The water jacket of an incubator is filled from the front of the cabinet, through a hose pushed on a barb. This part leads the water from the barb into the jacket's top. Distances are back from the cabinet's face and up from the jacket's top.

- Front end: 22 mm back, 40.8 mm up, facing forward. The barb has a spigot 7.9 mm thick and 4 mm long, and a 10 mm shoulder; the joint must not leak.
- Lower end: 60 mm back, pointing straight down on an 8 mm hole in the jacket. A welded ring there, 8 mm high with a 10 mm bore, holds the pipe.
- A steel deck crosses at 30.6 to 31.8 mm up. Its notch ends 72 mm back, and 16 mm to the right of the pipe's axis.
- The hose is pushed on and pulled off by hand.
- Clean water, 5 to 40 °C.
- 3,000 pipes a year.

The two ends stand at right angles, so one bend in one piece of tube joins them, and the only welds are at the ends. Stainless 304 welds to barb and jacket and stays clean in water.

The tube is 10 mm outside with a 1 mm wall. It fits the ring's bore, matches the barb's shoulder, and its 8 mm inside takes the spigot and continues the jacket's hole without a step.

The bend has a centreline radius of 20 mm, twice the diameter, which keeps the tube round. It leaves 18 mm straight at the front and 20.8 mm at the foot, more than the spigot and the ring need. The rear of the pipe comes to 65 mm, 7 mm clear of the deck's notch.

A hard push on the hose bends the pipe where it enters the ring, 33 mm below the barb's axis. With 100 N that is 100 x 33 / 58 mm³ = 57 MPa, which the tube stands.

CAD program (CadQuery, mm):

```python
"""Fill pipe.

The origin is the middle of the front end, 22 mm back from the cabinet's face
and 40.8 mm up from the jacket's top; y points back and z up.
The heights in ROOM_Z, TANK_Z1 and FILL count from the floor under the cabinet.
"""

import cadquery as cq

SHEET = 1.2
ROOM_H = 681
ROOM_Z = 452.5
LINER = 1
WATER = 27
TANK_H = ROOM_H + 2 * (LINER + WATER + SHEET)
TANK_Z1 = ROOM_Z + TANK_H / 2
PIPE_D = 10
PIPE_BEND = 20
FILL = (22, 863, 60, TANK_Z1)


def pipe(y0, z0, y1, z1):
    path = (
        cq.Workplane("YZ")
        .lineTo(y1 - y0 - PIPE_BEND, 0)
        .tangentArcPoint((PIPE_BEND, -PIPE_BEND))
        .lineTo(y1 - y0, z1 - z0)
    )
    return (
        cq.Workplane("XZ")
        .circle(PIPE_D / 2)
        .circle(PIPE_D / 2 - 1)
        .sweep(path)
    )


result = pipe(*FILL)
```
